Robot vacuum, main roller, left half: the part that sweeps the floor. Take z along the roller's axis from the middle of the roller outward, in mm.
- Carrier: a smooth plastic core of 17, covered from z 0 to 68. The part must turn with it and still come off for replacement.
- Floor: 18.5 below the axis. Housing: a bore of 19.8 radius.
- Rotation: about 1,100 rpm, right-handed about +z.
- Dirt leaves through a throat that ends at z 25, so it must be moved toward z 0.
- Three bought bristle strips must be held and be replaceable. Each has a T foot 4 wide and 1.2 high, a neck of 2.2, and is 8 high in all.
- Grit, hair and damp dust. 50,000 a year.

Sweeping needs edges that bend over grit and spring back, so the part is one piece of EPDM, pressed in a heated mould.

Its sleeve is 21 outside with a bore of 16.4. Stretched by nearly 4% over the 17 core, it grips without glue and can be pulled off.

Three blades are moulded to a radius of 18.45. The stretch over the core lifts them by about 0.25, to 18.7, so they bend on the floor by 0.2 and stay 1.1 clear of the housing. They taper from 1.9 mm at the root to 1 mm at the tip, so the bending spreads over their height. Over the length they twist by 35° in the direction of rotation. The outer end therefore touches first, and dirt is pushed toward the throat. The twist also spreads each stroke, so a blade does not slap the floor all at once.

Between the blades run three ribs, 6.6 wide, each with a T channel 0.25 narrower than the strip: 3.75 at the foot and 1.95 at the neck. The strips slide in from the end and stay by friction. On the core the rubber under a channel stretches by about 3%, which widens the channel by 0.1. A channel only 0.1 narrower than the strip would lose its whole squeeze to that; this one keeps at least 0.1.

CAD program (CadQuery, mm):

```python
"""Left roller blades."""

import cadquery as cq

ROLLER_D = 37
ROLLER_HALF = 68
CORE_D = 17
SLEEVE_T = 2
BLADES = 3
TWIST = 35
BRISTLE_FOOT, BRISTLE_NECK, BRISTLE_RIB = (4, 1.2), 2.2, (6.6, 2.6)  # width and height


def twisted(points, turn, hand):
    section = cq.Workplane("XY").polyline(points).close()
    return section.twistExtrude(ROLLER_HALF, hand * TWIST).rotate((0, 0, 0), (0, 0, 1), turn)


BRISTLE_ROOT = CORE_D / 2 + SLEEVE_T - 0.3


def bristle_section(out=0):
    """A strip's foot, neck and bristles."""
    (width, height), neck = BRISTLE_FOOT, BRISTLE_NECK / 2 + out
    half = [
        (BRISTLE_ROOT, width / 2 + out),
        (BRISTLE_ROOT + height, width / 2 + out),
        (BRISTLE_ROOT + height + 0.3, neck),
        (BRISTLE_ROOT + BRISTLE_RIB[1] + 0.3, neck),
        (ROLLER_D / 2 - 0.2, 1.8),
    ]
    return half + [(r, -y) for r, y in half[::-1]]


hand = 1

sleeve = cq.Workplane("XY").circle(CORE_D / 2 + SLEEVE_T).extrude(ROLLER_HALF)

blade = [(9.5, -1), (ROLLER_D / 2 - 0.05, -0.5), (ROLLER_D / 2 - 0.05, 0.5), (9.5, 1)]
for k in range(BLADES):
    sleeve = sleeve.union(twisted(blade, k * 360 / BLADES, hand))

turns, (width, height) = [(k + 0.5) * 360 / BLADES for k in range(BLADES)], BRISTLE_RIB
rib = [
    (9, -width / 2),
    (BRISTLE_ROOT + height, -width / 2),
    (BRISTLE_ROOT + height, width / 2),
    (9, width / 2),
]
for turn in turns:
    sleeve = sleeve.union(twisted(rib, turn, hand))

# a keyed channel for each bristle strip, 0.25 narrower, as the core widens it by 0.1
for turn in turns:
    sleeve = sleeve.cut(twisted(bristle_section(-0.125), turn, hand))

bore = cq.Workplane("XY").circle((CORE_D - 0.6) / 2).extrude(ROLLER_HALF)

result = sleeve.cut(bore)
```
